- Lower end of a long hollow shaft that drives a belt pulley at the top of a robot's column.
- Datum: the face of the motor's rotor on which it stands. The rotor has a 34 mm register below that face, and six M4 threads on a 41.5 mm circle. Its cup leaves 80 mm of diameter above.
- The shaft is 304 stainless tube, 30 x 1.5 mm, its end bored to 27.6 mm for a depth of 9 mm. It starts 6 mm above the datum.
- A plastic bush, 23 mm outside and 15 mm long under its 30 mm flange, enters from below. It keeps a vacuum hose and wires off the metal, so no bare bore may remain.
- The shaft's upper bearing is 650 mm above the datum and must run true to the rotor.
- Torque: 9 N m peak, either way.
- Cleanroom air; 300 shafts are built each year.

The foot has to become one piece with a thin tube, so I weld it and make it of 304, like the tube. It is turned from bar. A 27.54 mm plug enters the tube by 6 mm and lines it up, while the tube's end stands on the flange. At a radius of 15 mm, 9 N m is 600 N round the seam, which is little for a full ring of weld.

The flange is 52 mm across and 6 mm thick. On the 41.5 mm circle, M4 cap heads stay inside its rim and 2 mm clear of the tube.

Welding pulls the parts out of line. A face that is 0.01 mm out over 52 mm would move the upper bearing by 0.01 x 650 / 52 = 0.125 mm. So face, spigot and bore keep stock, and are finished on the welded shaft.

From the end of the 3 mm spigot to the top of the plug is 15 mm, exactly what the bush covers. Hose and wires therefore meet no steel edge here.

The model, in FreeCAD:

```python
"""Inner shaft foot."""

import math
import FreeCAD as App
import Part
from FreeCAD import Vector

CLEAR = {3: 3.4, 4: 4.5, 5: 5.5, 6: 6.6}
SLIP = 0.04
BOND = 0.06
LEAD_IN = 0.4


def polar(r, degrees):
    return r * math.cos(math.radians(degrees)), r * math.sin(math.radians(degrees))


def circle_of(d, count, start=0):
    return [polar(d / 2, start + 360 * k / count) for k in range(count)]


ROTOR_BORE = 34
ROTOR_SCREWS, ROTOR_SPIGOT = circle_of(41.5, 6), 3
FOOT_T = 6
SHAFT_SEAT = 27.6
SHAFT_FLANGE_D = 52
FOOT_BUSH = (23, 20, 16.5)
FOOT_BUSH_FLANGE = (30, 1.5)


def disc(d, z0, z1, at=(0, 0)):
    return Part.makeCylinder(d / 2, z1 - z0, Vector(at[0], at[1], z0))


def break_rims(part, rims, size=LEAD_IN):
    """Chamfers the round edges about an upright axis that are given as (diameter, height)."""
    rounds = [e for e in part.Edges if isinstance(e.Curve, Part.Circle)]
    edges = [
        e for e in rounds
        if any(abs(2 * e.Curve.Radius - d) < 0.15 and (e.Curve.Center - Vector(0, 0, z)).Length < 0.01 for d, z in rims)
    ]
    return part.makeChamfer(size, edges)


top = FOOT_BUSH[2] - FOOT_BUSH_FLANGE[1] - ROTOR_SPIGOT  # the bush lines the whole bore
foot = disc(SHAFT_FLANGE_D, 0, FOOT_T)
foot = foot.fuse(disc(ROTOR_BORE - SLIP, -ROTOR_SPIGOT, 0)).removeSplitter()
foot = foot.fuse(disc(SHAFT_SEAT - BOND, 0, top)).removeSplitter()
foot = foot.cut(disc(FOOT_BUSH[0], -ROTOR_SPIGOT, top)).removeSplitter()
foot = break_rims(foot, [(SHAFT_SEAT, top), (FOOT_BUSH[0], top), (ROTOR_BORE, -ROTOR_SPIGOT), (FOOT_BUSH[0], -ROTOR_SPIGOT)])
foot = foot.cut([disc(CLEAR[4], 0, FOOT_T, at) for at in ROTOR_SCREWS])

result = foot
Part.show(result)
```
